A truck's tiller arm is raised by a gas spring, but must be held 17° down when it is swivelled to full lock, clear of a screen. A vertical tappet of 12 mm diameter does this by lifting a lever on the arm's hinge tube; that lever is the part wanted, 150 a year. From the hinge axis, the tappet stands 45 mm to the rear. Its flat top, chamfered by 0.5 mm round the edge, is 37.4 mm below the axis with the arm at its upper stop, and rises by 13 mm at full lock. At that stop the arm leans 6.5° forward, and its angles down are counted from there. The hinge tube has a diameter of 30 mm and is 44 mm long between the arm's sides. Pins and the gas spring pass no nearer than 26 mm from the axis, in front and high behind. The arm can be pulled down to 75°, and the lever turns with it toward the upper stop pin, which is 10 mm thick and stands 21 mm behind the axis and 36.6 mm above it. The gas spring's moment must be carried: about 17 N m as the tappet lifts the arm off its stop, and about 19 N m at 17°. The contact is greased and slides a little.

The lever has to turn 13 mm of lift into 17° of arm movement without its nose leaving a 12 mm tappet. A nose centre 51 mm from the hinge, 38° below the horizontal to the rear, does it. As the arm goes down 17°, the centre rises from 31.4 to 18.3 mm below the axis, and the contact moves only from 40 to 48 mm behind it, across the tappet's middle.

At that point 19 N m / 0.048 m gives about 400 N. On a nose of 6 mm radius and 8 mm width the contact pressure is about 550 MPa. Near the upper stop it is higher. There the nose stands 4.8 mm off the tappet's middle, where the flat top is only 5.3 mm wide, and 17 N m / 0.040 m gives about 420 N, so about 700 MPa. S355 begins to yield at about 590 MPa in such a contact, and the nose would flatten. The lever is therefore cut from 8 mm wear plate of 400 HB, and not from S355. With a yield strength of about 1000 MPa, that plate begins to yield here only at about 1.67 x 1000 = 1670 MPa. I keep the full 8 mm and rely on the grease.

The outline is laser-cut from plate: a ring of 21 mm radius round the hinge tube, clear of pins and spring, running taut into the nose. With the arm 75° down, the lever's flank still passes the upper stop pin by 1.3 mm. The 30.3 mm hole slips over the tube to its middle, where a 3 mm fillet weld round each face holds the lever. The first weld cools before the second is laid, as the plate softens above about 250 °C. The tube is then welded between the arm's sides, and as it is round, a jig sets the lever's angle for that weld: 38° below the horizontal when the arm leans 6.5° forward.

CAD program (build123d, mm):

```python
"""Tiller spur, cut from wear plate of 400 HB. In S355 its nose would flatten on the tappet."""

from math import acos, atan2, cos, hypot, pi, radians, sin
from build123d import *

TILLER_LUG = 20
SPUR_LENGTH, SPUR_ANGLE, SPUR_NOSE, SPUR_T, TILLER_HUB_D = 51, 218, 6, 8, 30  # the arm's spur stands on the tappet
CUT = Mode.SUBTRACT


def lobes(*circles):
    """The taut outline round circles (u, v, radius), listed counter-clockwise."""
    pairs = list(zip(circles, circles[1:] + circles[:1]))
    normals = [atan2(b[1] - a[1], b[0] - a[0]) - acos((a[2] - b[2]) / hypot(b[0] - a[0], b[1] - a[1])) for a, b in pairs]
    rim = lambda circle, angle: Vector(circle[0] + circle[2] * cos(angle), circle[1] + circle[2] * sin(angle))
    edges = []
    for k, (a, b) in enumerate(pairs):
        sweep_angle = (normals[k] - normals[k - 1]) % (2 * pi)
        edges.append(Edge.make_three_point_arc(*(rim(a, normals[k - 1] + sweep_angle * f) for f in (0, 0.5, 1))))
        edges.append(Edge.make_line(rim(a, normals[k]), rim(b, normals[k])))
    return Face(Wire(edges))


def polar(radius, angle, about=(0, 0)):
    return (about[0] + radius * cos(radians(angle)), about[1] + radius * sin(radians(angle)))


SPUR_TIP = polar(SPUR_LENGTH, SPUR_ANGLE)

with BuildPart() as part:
    with BuildSketch(Plane.XZ):
        add(lobes((0, 0, TILLER_LUG + 1), (*SPUR_TIP, SPUR_NOSE)))
        Circle(TILLER_HUB_D / 2 + 0.15, mode=CUT)
    extrude(amount=SPUR_T / 2, both=True)

result = part.part
```
